- Two are needed a year.
- The piece joins the free ends of two outriggers that carry a spool platform on the side of a moving tower.
- The outriggers stick out 280 mm, level and parallel. Each is 30 mm wide and 60 mm high, with 8.2 mm slots. Their facing sides are 300 mm apart.
- The platform and its spools weigh on each outrigger with about 200 N, 39 mm outside its centreline, so they twist each one outward with about 8 N m. This piece must resist that twist.
- The platform's tray lies 100 mm above the outriggers' tops, and the piece must not stand above those tops.
- Indoors, dry. The tower brakes at 1.5 m/s².

Because the load sits outside the outriggers, they want to roll. A thin tie would hold their spacing but not their angle, so the piece needs height.

A length of 30 x 60 mm slotted 6063 profile, set upright, is as high as the outriggers. Its top comes level with theirs. The roll presses each outrigger against the lower edge of the end face and opens the joint at the top, so each end needs a corner bracket in the upper slot. That slot is 45 mm above the lower edge, so the bracket holds the 8 N m with a pull of about 180 N. The profile is sawn square to 300 mm, the gap between the facing sides.

It has no holes. Bought corner brackets grip the slots, so the fitter can square up the two outriggers before tightening. For two pieces a year, a saw cut from stock bar is all the work it needs.

The part in CadQuery (millimetres):

```python
"""Platform beam, drawn standing on one end: its length runs up z from 0, and its 60 mm height lies along x."""

import cadquery as cq

CELL, SMALL_CELL = 30, 20
SERIES = {
    CELL: dict(mouth=8.2, lip=2.1, room=16.5, upright=5.4, floor=9.2, depth=9, core=6.8, corner=2),
    SMALL_CELL: dict(mouth=6.2, lip=1.6, room=10.6, upright=3.7, floor=5.8, depth=6.1, core=4.2, corner=1.5),
}
POST = 2 * CELL
END_Y = 720
BAY_Y = 360
LADDER = END_Y - BAY_Y - POST


def row(count, pitch):
    return [(k - (count - 1) / 2) * pitch for k in range(count)]


def cores(nx, ny, cell=CELL):
    return [(x, y) for x in row(nx, cell) for y in row(ny, cell)]


def turned(turn, x, y):
    return cq.Location((0, 0, 0), (0, 0, 1), turn) * cq.Location((x, y, 0))


def profile_section(nx, ny, cell=CELL):
    """Slotted profile of nx by ny cells: a slot to each outer cell face, a core in each cell, a void between the cells."""
    s = SERIES[cell]
    half = [(s["mouth"] / 2, -1), (s["mouth"] / 2, s["lip"]), (s["room"] / 2, s["lip"]), (s["room"] / 2, s["upright"]), (s["floor"] / 2, s["depth"])]
    slot = half + [(-u, v) for u, v in reversed(half)]
    narrow, wide = (cell - s["room"]) / 2 - 2, s["depth"]

    section = cq.Sketch().rect(nx * cell, ny * cell).vertices().fillet(s["corner"])
    for turn, along, across in ((0, nx, ny), (90, ny, nx), (180, nx, ny), (270, ny, nx)):
        for u in row(along, cell):
            section = section.push([turned(turn, u, -across * cell / 2)]).polygon(slot + slot[:1], mode="s")
    for turn, along, across in ((0, nx, ny), (90, ny, nx)):
        face = across * cell / 2
        end = [(wide, face - wide - 1.5), (narrow, face - narrow - 1.5), (narrow, face - s["lip"])]
        end += [(-u, v) for u, v in reversed(end)]
        void = end + [(-a, -b) for a, b in end]
        for u in row(along - 1, cell):
            section = section.push([turned(turn, u, 0)]).polygon(void + void[:1], mode="s")
    return section.push(cores(nx, ny, cell)).circle(s["core"] / 2, mode="s").reset()


nx = 2
ny = 1
length = LADDER
cell = CELL

section = profile_section(nx, ny, cell)
result = cq.Workplane("XY").placeSketch(section).extrude(length)
```
